Each corner of a gantry loader's steel frame stands on a levelling foot with an M20 stud, and this part joins the stud to the frame. It sits against the outer face of an upright box tube, level with the tube's lower end; the stud's axis is 35 mm out from that face, a lock nut 18 mm high tightens from below, and two upright webs, 6 mm thick and 90 high, stand on the part 22 mm either side of the stud and reach 60 mm out. When the loader's carriage hits its end stop, the stud pushes up with 20 kN or pulls down with 18 kN. The yearly need is 480.

20 kN at 35 mm makes 700 N·m at the tube's face. A bare plate of 50 × 20 mm would see 210 MPa there, too near the yield of S235. With the two webs the joint drops to about 20 MPa, and the plate only has to carry the load sideways to them, at some 75 MPa beside the thread.

So the plate is 65 × 50 mm and 20 thick. The thickness gives the stud one diameter of thread, tapped right through, so the foot can be set from below. The width puts the webs flush with both edges. It is cut from plate by laser, tapped, and welded to the tube. The two outer corners are rounded to 4 mm.

The model, in CadQuery:

```python
"""Foot plate."""

import cadquery as cq

TUBE = 50
FOOT_OUT = 35
FOOT_PLATE_L = 65
FOOT_PLATE_T = 20
FOOT_STUD = 20


result = (
    cq.Workplane("XY")
    .box(FOOT_PLATE_L, TUBE, FOOT_PLATE_T, centered=(False, True, False))
    .edges("|Z and >X")
    .fillet(4)
    .faces(">Z")
    .workplane(origin=(FOOT_OUT, 0, FOOT_PLATE_T))
    .hole(FOOT_STUD)
)
```
